This panel is the floor of a two-bay wardrobe carcass. Measure x from mid-length, y from mid-depth (rear positive).

1. It fits between two sides 1,454 mm apart. Each carries bolts for 15 mm cams at y ±208 and dowels at y ±176. The cams are centred 34 mm in.
2. An 18 mm partition stands on it at x +236, with cams at y ±208 and dowels at ±176. It brings down about 1.3 kN.
3. An 18 mm divider stands at x −250, screwed from below at y ±144, with dowels at ±112. It brings about 500 N.
4. Below are two plinths at y ±261, with dowels at x 0, ±320 and ±640, and a bearer at x +236, screwed from above at y ±144, with dowels at ±112.
5. Back sheets are nailed on at y 278. The front edge shows, at y −278.
6. Dry bedroom; 600 a year.

The panel ties seven boards together, so its thickness and drilling matter most. I use 18 mm melamine-faced MDF: a 13.5 mm cam pocket leaves 4.5 mm below it. The board is 1,454 by 555 mm, and a 1 mm band completes the front edge.

The end cams open upwards, where a screwdriver reaches them with the plinths already in place. At x +236 the partition above and the bearer below share one line. Two 12 mm dowel holes would meet in 18 mm of board, so the upper ones are at y ±176 and the lower ones at ±112. The bearer's screws go in from the top, and the partition then covers their heads. The divider's screws come from below, with countersunk heads.

The router drills the faces and cuts the outline, and the horizontal borer does the ends. The load passes through the board into the plinths and bearer, so it needs no ribs.

CAD program (FreeCAD, mm):

```python
"""Long bottom."""

import FreeCAD as App
import Part
from FreeCAD import Vector

T = 18
BAND_T = 1                      # ABS edge band on each edge that shows; the board is cut short by so much
DEPTH = 556
BAY, NARROW = 954, 482          # clear widths
LONG = BAY + T + NARROW
FRONT, REAR = -DEPTH / 2, DEPTH / 2
JOINT_X = BAY + 2 * T           # where the carcasses meet
LONG_X = JOINT_X + T + LONG / 2
MIDDLE_X = 1.5 * JOINT_X
PARTITION_X = MIDDLE_X + (BAY + T) / 2
PLINTH_Y = FRONT + 8
CAM_D, CAM_DEPTH, CAM_EDGE, BORE_D = 15, 13.5, 34, 8
DOWEL_D = 8
FACE_DEPTH = 12
END_DEPTH = 21
SYSTEM_D = 5
OUTER_ROWS, INNER_ROWS = (208, 176), (144, 112)     # fastener and dowel, each way from half depth
PLINTH_PITCH = 320
SCREW_D = 4
CLEAR_D = 4.5

UP, DOWN = Vector(0, 0, 1), Vector(0, 0, -1)


def spaced(width, pitch):
    count = round(width / pitch)
    return [(k - (count - 1) / 2) * pitch for k in range(count)]


def pair(x, row, z):
    return [Vector(x, -row, z), Vector(x, row, z)]


def drill(points, direction, diameter, depth):
    return [Part.makeCylinder(diameter / 2, depth, p, direction) for p in points]


def countersink(points, direction):
    # 90 degree head, as deep as its radius
    heads = [Part.makeCone(SCREW_D, 0, SCREW_D, p, direction) for p in points]
    return drill(points, direction, CLEAR_D, T) + heads


top = 0
bottom = -T
ends = ((-LONG / 2, Vector(1, 0, 0)), (LONG / 2, Vector(-1, 0, 0)))
middle_x = MIDDLE_X - LONG_X
partition_x = PARTITION_X - LONG_X
fastener, dowel = OUTER_ROWS
screw, inner_dowel = INNER_ROWS

part = Part.makeBox(LONG, REAR - FRONT - BAND_T, T, Vector(-LONG / 2, FRONT + BAND_T, -T))

# Its cams face up
cam_x = LONG / 2 - CAM_EDGE
holes = drill(pair(-cam_x, fastener, top) + pair(cam_x, fastener, top), DOWN, CAM_D, CAM_DEPTH)
for end_x, inward in ends:
    holes += drill(pair(end_x, fastener, -T / 2), inward, BORE_D, CAM_EDGE)
    holes += drill(pair(end_x, dowel, -T / 2), inward, DOWEL_D, END_DEPTH)

# dowels below hold both plinths along their length
plinth_y = PLINTH_Y + T / 2
for x in spaced(LONG, PLINTH_PITCH):
    holes += drill(pair(x, plinth_y, bottom), UP, DOWEL_D, FACE_DEPTH)

# Divider above: screws from below, dowels in the top face
holes += countersink(pair(middle_x, screw, bottom), UP)
holes += drill(pair(middle_x, inner_dowel, top), DOWN, DOWEL_D, FACE_DEPTH)

# Partition above: cam fasteners and dowels in the top face
holes += drill(pair(partition_x, fastener, top), DOWN, SYSTEM_D, FACE_DEPTH)
holes += drill(pair(partition_x, dowel, top), DOWN, DOWEL_D, FACE_DEPTH)

# Partition line below: screws from above, dowels in the bottom face
holes += countersink(pair(partition_x, screw, top), DOWN)
holes += drill(pair(partition_x, inner_dowel, bottom), UP, DOWEL_D, FACE_DEPTH)

for hole in holes:
    part = part.cut(hole)

result = part
Part.show(result)
```
